Two identical plates hold the nine rollers of a 100 mm mecanum wheel, one at each end of the rollers, and the same plate must serve left- and right-hand wheels. Datum: the wheel's axis and mid-plane. The hub's flat face is 6 mm from the mid-plane, with M4 threads every 45° on a 44 mm circle; four take this plate's screws, with 6 mm heads. A 32 mm coupling flange passes through the centre.

The 2.98 mm axles are 40° apart, tilted 45° to the wheel's axis, and cross the mid-plane 40.25 mm out. Along each axle from there, the plate's finished faces must lie between 20.4 and 22.3 mm. Rollers are 19.5 mm across, 15.3 mm at their ends.

One axle end brings up to 160 N across and 110 N along itself. Everything stays within 48 mm of the wheel's axis. Indoor air; 40,000 a year.

Nine tilted seats for each hand, on one part at 40,000 a year, suit a pressing: 1.5 mm S355, drawn, trimmed, pierced and powder coated.

From a flat ring on the hub, a 59° cone climbs towards the axle ends. Nine V-shaped troughs cross it. The V's two flanks are square to the axles of the two hands, so each arm ends in two tabs and one stays empty. The fold also stiffens the arm. Stress there is estimated at 280 MPa under full load and stall torque together, against a yield of 355 MPa, and is to be tested.

Tabs are 7.5 mm wide with 3.1 mm holes, pierced after forming so that they stay true. With 0.07 mm of coat on each face a tab is 1.64 mm thick, inside the 1.9 mm allowed.

Eight 4.1 mm screw holes against nine arms let two plates be set in 5° steps, and a half turn lines up their tabs. The close holes also centre the plate.

The part in FreeCAD (millimetres):

```python
"""Side plate. About the wheel's middle, with one arm and one hole on +x."""

from math import asin, atan, atan2, cos, radians, sin, tan
import FreeCAD as App
import Part
from FreeCAD import Vector

WHEEL_D, ROLLERS = 100, 9
SLANT = 45  # roller axis to wheel axis
ROLLER_D = 19.5
ROLLER_L = 39
BEARING_W = 4
SHIM_T = 0.8
END_PLAY = 0.25  # of a roller between its coated tabs, set by the shims
SHEET, COAT = 1.5, 0.07  # masked: the face on the hub, the four screws' holes and seats, the axles' holes
DISH_R, DISH_ANGLE = 26.3, 59  # foot of the cone and its slope
DISH_FILLET = 1.2  # the least inside radius for this steel
NOTCH_R, NOTCH_FILLET = 31.2, 2  # the cone's edge between two arms
ARM_TO_ROLLER = 30  # degrees from an arm's middle to the middle of its roller
TROUGH_R, CREST_R = 4, 4
TAB_R, TAB_TAPER, TAB_NECK, NECK_R = 3.75, 3, 3.7, 2
TAB_HOLE = 3.1  # a slip fit for the axle
OPENING_D, LOBE_R, LOBE_FILLET = 40.4, 3.9, 1.5
BOLTS, BOLT_CIRCLE, BOLT_HOLE = 8, 44, 4.1  # close holes: the screws centre the plate
HUB_L = 12
PITCH = 360 / ROLLERS
PITCH_R = (WHEEL_D - ROLLER_D) / 2
BEARING_Z = ROLLER_L / 2 - BEARING_W  # these three along the axle, from its middle
SHIM_Z = BEARING_Z + BEARING_W
TAB_Z = SHIM_Z + SHIM_T + END_PLAY / 2 + COAT
FACE_Z = HUB_L / 2 + SHEET  # a plate's outer face, from the wheel's middle
FALL = atan(sin(radians(ARM_TO_ROLLER)) * tan(radians(SLANT)))  # an arm's trough falls outward by this
FLANK = asin(cos(radians(ARM_TO_ROLLER)) * sin(radians(SLANT)))  # and its flanks, the tabs, rise by this

ORIGIN, AXIS = Vector(0, 0, 0), Vector(0, 0, 1)


def roller_place(angle, hand=1):
    """A roller's middle, seen from the wheel's: x points outward, z along the axle."""
    turn = App.Placement(ORIGIN, App.Rotation(AXIS, angle))
    return turn * App.Placement(Vector(PITCH_R, 0, 0), App.Rotation(Vector(1, 0, 0), hand * SLANT))


TAB, SPARE_TAB = (
    roller_place(hand * ARM_TO_ROLLER, hand) * App.Placement(Vector(0, 0, TAB_Z + SHEET), App.Rotation())
    for hand in (1, -1)
)


def corner_arc(start, corner, end):
    """The arc that rounds a corner, from start to end, both equally far from it."""
    middle = (start + end) * 0.5
    half, side = (end - start).Length / 2, (corner - start).Length
    return Part.Arc(start, middle + (corner - middle) * (half / (half + side)), end).toShape()


def dish_point(r, depth):
    """(r, z) at a depth in the sheet, square under the point of the cone's outer face that lies at r."""
    slope = radians(DISH_ANGLE)
    return r + depth * sin(slope), FACE_Z + (r - DISH_R) * tan(slope) - depth * cos(slope)


def under_sheet(depth):
    """All that lies under the plate's outer face (depth 0) or inner face (depth SHEET), with the trough of the arm on +x."""
    rise, reach = 16, WHEEL_D / 2
    slope = radians(DISH_ANGLE)
    foot_r, foot_z = DISH_R + depth * tan(slope / 2), FACE_Z - depth
    top_r, top_z = foot_r + rise / tan(slope), foot_z + rise
    bend = (DISH_FILLET + depth) * tan(slope / 2)  # from the foot to the ends of its fillet
    start = Vector(foot_r - bend, 0, foot_z)
    end = Vector(foot_r + bend * cos(slope), 0, foot_z + bend * sin(slope))
    profile = Part.Wire([
        corner_arc(start, Vector(foot_r, 0, foot_z), end),
        Part.makePolygon([
            end,
            Vector(top_r, 0, top_z),
            Vector(reach, 0, top_z),
            Vector(reach, 0, 0),
            ORIGIN,
            Vector(0, 0, foot_z),
            start,
        ]),
    ])
    dish = Part.Face(profile).revolve(ORIGIN, AXIS, 360)

    half = (TROUGH_R + depth) * sin(FLANK)  # half the width of the trough's round bottom
    left, right = Vector(-half, half * tan(FLANK), 0), Vector(half, half * tan(FLANK), 0)
    profile = Part.Wire([
        corner_arc(left, ORIGIN, right),
        Part.makePolygon([
            right,
            Vector(reach, reach * tan(FLANK), 0),
            Vector(-reach, reach * tan(FLANK), 0),
            left,
        ]),
    ])
    vee = Part.Face(profile).extrude(Vector(0, 0, WHEEL_D))
    vee.Placement = App.Placement(
        Vector(0, 0, (TAB_Z + SHEET - depth) / cos(radians(SLANT))),
        App.Rotation(Vector(0, 1, 0), Vector(sin(FALL), 0, cos(FALL)), Vector(cos(FALL), 0, -sin(FALL))),
    )
    body = dish.cut(vee)
    return body.makeFillet(CREST_R - depth, cuts_through_cone(body))


def cuts_through_cone(body):
    """The edges where other faces run through a cone at a slant."""
    return [
        edge
        for face in body.Faces
        if isinstance(face.Surface, Part.Cone)
        for edge in face.Edges
        if not isinstance(edge.Curve, (Part.Circle, Part.Line))
    ]


def arm_outline():
    """What the trim leaves of one ninth of the plate: the dish up to the notches, and both tabs, with edges square to the sheet."""
    taper = radians(TAB_TAPER)
    across = Vector(-sin(radians(ARM_TO_ROLLER)), -cos(radians(ARM_TO_ROLLER)) * cos(radians(SLANT)), 0)  # square to the trough
    shoulder, neck = Vector(sin(taper), cos(taper), 0) * TAB_R, Vector(-TAB_NECK, -TAB_R, 0)
    root, end = shoulder - Vector(cos(taper), -sin(taper), 0) * 18, neck + across * 10
    bend = NECK_R * tan(atan2(-across.y, -across.x) / 2)  # from the neck to the ends of its fillet
    neck_start = neck + Vector(bend, 0, 0)
    neck_end = neck + Vector(across).normalize() * bend
    over, under = dish_point(NOTCH_R, -SHEET), dish_point(NOTCH_R, 2 * SHEET)
    tip = Vector(0, -TAB_R, 0)
    profile = Part.Wire([
        Part.Arc(shoulder, Vector(TAB_R, 0, 0), tip).toShape(),
        Part.LineSegment(tip, neck_start).toShape(),
        corner_arc(neck_start, neck, neck_end),
        Part.makePolygon([neck_end, end, Vector(root.x, end.y, 0), root, shoulder]),
    ])
    tab = Part.Face(profile).extrude(Vector(0, 0, -12))
    tab.Placement = TAB * App.Placement(Vector(0, 0, SHEET), App.Rotation())
    points = [(0, 0), (under[0], 0), under, over, (0, over[1]), (0, 0)]
    profile = Part.makePolygon([Vector(r, 0, z) for r, z in points])
    dish = Part.Face(profile).revolve(ORIGIN, AXIS, PITCH / 2)
    half_space = Part.makeBox(2 * WHEEL_D, WHEEL_D, 2 * WHEEL_D, Vector(-WHEEL_D, 0, -WHEEL_D))
    outline = tab.fuse(dish).common(half_space)
    outline = outline.makeFillet(NOTCH_FILLET, cuts_through_cone(outline))
    return outline.fuse(outline.mirror(ORIGIN, Vector(0, 1, 0)))


def bolt_cylinders(radius):
    """A cylinder around each bolt, up to the plate's outer face."""
    cylinder = Part.makeCylinder(radius, FACE_Z, Vector(BOLT_CIRCLE / 2, 0, 0))
    return [cylinder.rotated(ORIGIN, AXIS, i * 360 / BOLTS) for i in range(BOLTS)]


def opening():
    """The scalloped opening of the plates, which the hub's drum follows."""
    body = Part.makeCylinder(OPENING_D / 2, FACE_Z).cut(bolt_cylinders(LOBE_R))
    return body.makeFillet(LOBE_FILLET, [edge for edge in body.Edges if isinstance(edge.Curve, Part.Line)])


arm = under_sheet(0).common(arm_outline()).cut(under_sheet(SHEET))
for place in (TAB, SPARE_TAB):
    inward = place.Rotation.multVec(Vector(0, 0, -1))
    arm = arm.cut(Part.makeCylinder(TAB_HOLE / 2, 2 * SHEET, place.Base, inward))

bolt_holes = bolt_cylinders(BOLT_HOLE / 2)
arms = [arm.rotated(ORIGIN, AXIS, i * PITCH) for i in range(ROLLERS)]
plate = arms[0].multiFuse(arms[1:]).removeSplitter()
plate = plate.cut(opening()).cut(bolt_holes)

result = plate
Part.show(result)
```
